This is the lower half of the insulating case of a two-pole, 125 A, 230 V breaker. It holds the live parts and the switching mechanism, and keeps arc gas in each pole.

Datum: centre in plan, back z = 0.

- Cover: meets it at z = 38, outline 105 x 172, four 3.5 mm tapping screws at (±13.5, ±56). Two spigots, 8 diameter and 1.4 long, enter the base at (-13.5, -56) and (13.5, 56). It goes on along the handle, which leans 18° toward -y.
- Terminal shield: stands on the base at z = 38, two 3.5 mm tapping screws at (±10.5, 75).
- Poles at x = ±35. Their conductors are 18 wide and 3 thick: underside z = 7 from |y| = 24 to 54, then up to z = 21 under M8 bolts at |y| = 75. Cable lugs reach 11 inward of the bolt. The nuts must not turn.
- M4 screws from the back hold the conductors at |y| = 39.5.
- Mechanism: 26 wide, underside z = 5, M3 screws from the back at (0, -28) and (0, 18).
- Crossbar: 10 diameter along x at y = -14, z = 17, dropped in from above.
- Trip bar: 6 diameter at y = -45, z = 38. Its leg hangs down to z = 29 at x = -15.3 and needs a stop at y = -43.5.
- Armatures: one in each pole, 27 wide, lower edge z = 11.5. Each needs a stop at y = -45.
- Arc chutes: one in each pole, 27.8 wide, on the floor from y = 24 to 59.4. They must not slide inward.
- Mounting: M4 at (0, ±75), 50 N pull each, on an earthed steel bracket. A 2 mm sheet of GPO-3 laminate, 105 x 172, lies between bracket and back.
- Conductors reach 105 °C. 2,000 a year.

Hot copper and arcs rule out a case that softens, so I compression mould it in BMC, a glass-filled thermoset.

Two partitions, 3 mm thick, make three bays 120 mm long: 29 mm wide for each pole and 35 mm for the mechanism. Floor and side walls are also 3 mm. Slots in the partitions let the crossbar drop into seats of 10.3 mm, and the cover must fill them above it.

Raised beds carry the conductors at z = 7 and the mechanism at z = 5, so only these small faces need to be true. At each terminal a block rises to z = 21 with a hexagonal trap for the M8 nut. The end pockets start at |y| = 63, which gives a lug 12 mm. The blocks are cored from the back to avoid thick lumps.

The mounting feet are 8 mm thick. Screw heads for the live parts are sunk into the back. They end only 0.4 mm inside it, so the breaker must never be mounted without the insulating sheet. Side walls lean 0.5° and the ends 3°, as the mould halves shut on each other there.

The model, in CadQuery:

```python
"""Main base."""

from math import cos, radians, sin, sqrt, tan
import cadquery as cq

SHEET = 1.5
DRAFT, SHUT_OFF = 0.5, 3
SIDES = (-1, 1)
CLEAR = {3: 3.4, 4: 4.5, 5: 5.5, 6: 6.6, 8: 9}  # clearance holes, ISO 273
NUT = {3: (5.5, 1.5), 6: (10, 5.2), 8: (13, 6.8)}  # ISO 4032, M3 ISO 4035: across flats, height

PILOT_DEPTH = 15
BUS_X = 35
MAIN_W = 105
MAIN_L = 172
MAIN_SPLIT = 38
MAIN_WALL = 3
BAY_L, BAY_W, MIDDLE_BAY_W = 120, 29, 35
TERMINAL_Y = 75
TERMINAL_TOP = 24
TERMINAL_CORE_X = 10.5
FOOT_H = 8
MAIN_STRAP_W, MAIN_STRAP_T, MAIN_STRAP_Z, MAIN_STRAP_TOE, MAIN_RISER, MAIN_STRAP_SCREW = 18, 3, 7, 24, 54, 39.5
STRAP_SCREWS, STRAP_SINK = [(i * BUS_X, j * MAIN_STRAP_SCREW) for i in SIDES for j in SIDES], 3.5
MAIN_FIXINGS = [(0, j * TERMINAL_Y) for j in SIDES]
COVER_SCREW_X = 13.5
COVER_SCREW_Y = 56
COVER_SCREWS = [(i * COVER_SCREW_X, j * COVER_SCREW_Y) for i in SIDES for j in SIDES]
FRAME_Z = 5
FRAME_SCREWS = [(0, -28), (0, 18)]
FRAME_SINK = 2.6
LEVER_LEAN = 18
TRIP_BAR_AT = (-45, MAIN_SPLIT)
TRIP_BAR_D = 6
PADDLE_T = 3
MAGNET_ENDS = (11.5, 20.5)
CLAPPER_FACE = -46.5
TRIP_LEG_X = -15.3
CROSSBAR_AT = (-14, 17)
JOURNAL_D = 10.3
ARC_Y = 38
ARC_L = 24
SHIELD_SCREW_X = 10.5
SHIELD_SCREWS = [(i * SHIELD_SCREW_X, TERMINAL_Y) for i in SIDES]
TAPPING_PILOT = 3


def patches(wide, long, places, r=0):
    sketch = cq.Sketch().push(places).rect(wide, long).reset()
    if r:
        sketch = sketch.vertices().fillet(r).reset()
    return cq.Workplane("XY").placeSketch(sketch)


def discs(d, places):
    return cq.Workplane("XY").pushPoints(places).circle(d / 2)


def drafted(profile, start, end, draft=DRAFT):
    """A profile extruded between two heights, true to size at the start and narrowing toward the end."""
    shape = profile.extrude(abs(end - start), taper=draft)
    if end < start:
        shape = shape.mirror("XY")
    return shape.translate((0, 0, start))


def main_case():
    """Its ends lean more than its sides: the halves of the mould shut on each other in the terminal pockets."""
    return (
        cq.Workplane("XY")
        .rect(MAIN_W - 2 * MAIN_SPLIT * tan(radians(DRAFT)), MAIN_L - 2 * MAIN_SPLIT * tan(radians(SHUT_OFF)))
        .workplane(offset=MAIN_SPLIT)
        .rect(MAIN_W, MAIN_L)
        .loft(ruled=True)
        .edges(">>Z[1]")
        .fillet(1.2)
    )


def main_shell(floor, terminal_floor, foot):
    """Base from the split outward: three bays, their end pockets, screw bosses and the trip bar's seats."""
    pocket = MAIN_L / 2 - BAY_L / 2 - MAIN_WALL
    bays = (-BUS_X, BAY_W, terminal_floor), (0, MIDDLE_BAY_W, foot), (BUS_X, BAY_W, terminal_floor)
    shell = main_case()
    for x, wide, depth in bays:
        shell = shell.cut(drafted(patches(wide, BAY_L, [(x, 0)], 1), MAIN_SPLIT, floor))
        shell = shell.cut(drafted(patches(wide, 2 * pocket, [(x, j * MAIN_L / 2) for j in SIDES], 1), MAIN_SPLIT, depth))
    shell = shell.union(drafted(discs(11, COVER_SCREWS), floor, MAIN_SPLIT))
    trip_bar = cq.Workplane("YZ").pushPoints([TRIP_BAR_AT]).circle((TRIP_BAR_D + 0.3) / 2).extrude(BUS_X, both=True)
    return shell.cut(trip_bar)


def journal_slot():
    """The crossbar's way down each partition. One side leans as the handle does, since the cover goes on along the grip."""
    (y, z), r, lean = CROSSBAR_AT, JOURNAL_D / 2, radians(LEVER_LEAN)
    rise, top = MAIN_SPLIT - z, y - r / cos(lean)
    return (
        cq.Workplane("YZ")
        .moveTo(top - rise * tan(lean), MAIN_SPLIT)
        .lineTo(y - r * cos(lean), z - r * sin(lean))
        .threePointArc((y, z - r), (y + r, z))
        .lineTo(y + r + 0.4, MAIN_SPLIT)
        .close()
        .extrude(BUS_X, both=True)
    )


def shield_bosses():
    """Round bosses, each with a web to the side of the middle bay."""
    x, y, r, web = SHIELD_SCREW_X, TERMINAL_Y, 4, MAIN_WALL / 2
    neck, side = x + sqrt(r**2 - web**2), MIDDLE_BAY_W / 2 + 1
    profile = (
        cq.Workplane("XY")
        .moveTo(side, y - web)
        .lineTo(side, y + web)
        .lineTo(neck, y + web)
        .threePointArc((x - r, y), (neck, y - web))
        .close()
    )
    return drafted(profile, FOOT_H, MAIN_SPLIT).mirror("YZ", union=True)


ends, pad = [(i * BUS_X, j) for i in SIDES for j in SIDES], TERMINAL_TOP - MAIN_STRAP_T
bolts = [(x, j * TERMINAL_Y) for x, j in ends]
traps = cq.Workplane("XY").pushPoints(bolts).polygon(6, (NUT[8][0] + 0.4) / cos(radians(30)))  # for the terminals' nuts
strap_beds = patches(16, MAIN_RISER - 3 - MAIN_STRAP_TOE, [(x, j * (MAIN_STRAP_TOE + MAIN_RISER - 3) / 2) for x, j in ends], 1)
frame_beds = patches(18, 14, FRAME_SCREWS, 2)
chute_ribs = patches(4, 2.4, [(x + i * (BAY_W / 2 - 1), ARC_Y - ARC_L / 2 - 3.3) for x, i in ends])
armature_rests = patches(6, 3, [(i * (BUS_X + BAY_W / 2 - 2), CLAPPER_FACE + SHEET + 1.4) for i in SIDES])
trip_bar_rest = patches(5, 3, [(TRIP_LEG_X - 1, TRIP_BAR_AT[0] + PADDLE_T / 2 + 1.25)])

base = main_shell(MAIN_WALL, pad, FOOT_H)
base = base.union(shield_bosses())
base = base.cut(drafted(discs(TAPPING_PILOT, COVER_SCREWS + SHIELD_SCREWS), MAIN_SPLIT, MAIN_SPLIT - PILOT_DEPTH))
for profile, top in (
    (strap_beds, MAIN_STRAP_Z),
    (frame_beds, FRAME_Z),
    (chute_ribs, MAIN_SPLIT - 5),
    (trip_bar_rest, MAIN_SPLIT - 5),
    (armature_rests, MAGNET_ENDS[0] + 4),
):
    base = base.union(drafted(profile, MAIN_WALL, top))
base = base.cut(drafted(traps, TERMINAL_TOP, pad - NUT[8][1] - 0.1))
base = base.cut(drafted(discs(CLEAR[8], bolts), TERMINAL_TOP, 5))
base = base.cut(drafted(patches(MAIN_STRAP_W + 0.6, 10, [(x, j * BAY_L / 2) for x, j in ends]), MAIN_SPLIT, pad))
cores = [(x + i * TERMINAL_CORE_X, y) for x, y in bolts for i in SIDES]
base = base.cut(drafted(patches(7, 12, cores, 1.5), 0, 11.5, 1.5))  # cores out the terminal blocks
for places, d, sink in ((STRAP_SCREWS, 4, STRAP_SINK), (FRAME_SCREWS, 3, FRAME_SINK)):
    base = base.cut(drafted(discs(2 * d + 1, places), 0, sink))
    base = base.cut(drafted(discs(CLEAR[d], places), MAIN_STRAP_Z, sink))
base = base.cut(drafted(discs(5, MAIN_FIXINGS), FOOT_H, 0))
base = base.cut(drafted(discs(8.2, COVER_SCREWS[::3]), MAIN_SPLIT, MAIN_SPLIT - 1.6, 20))  # for the cover's spigots
base = base.cut(journal_slot())

result = base
```
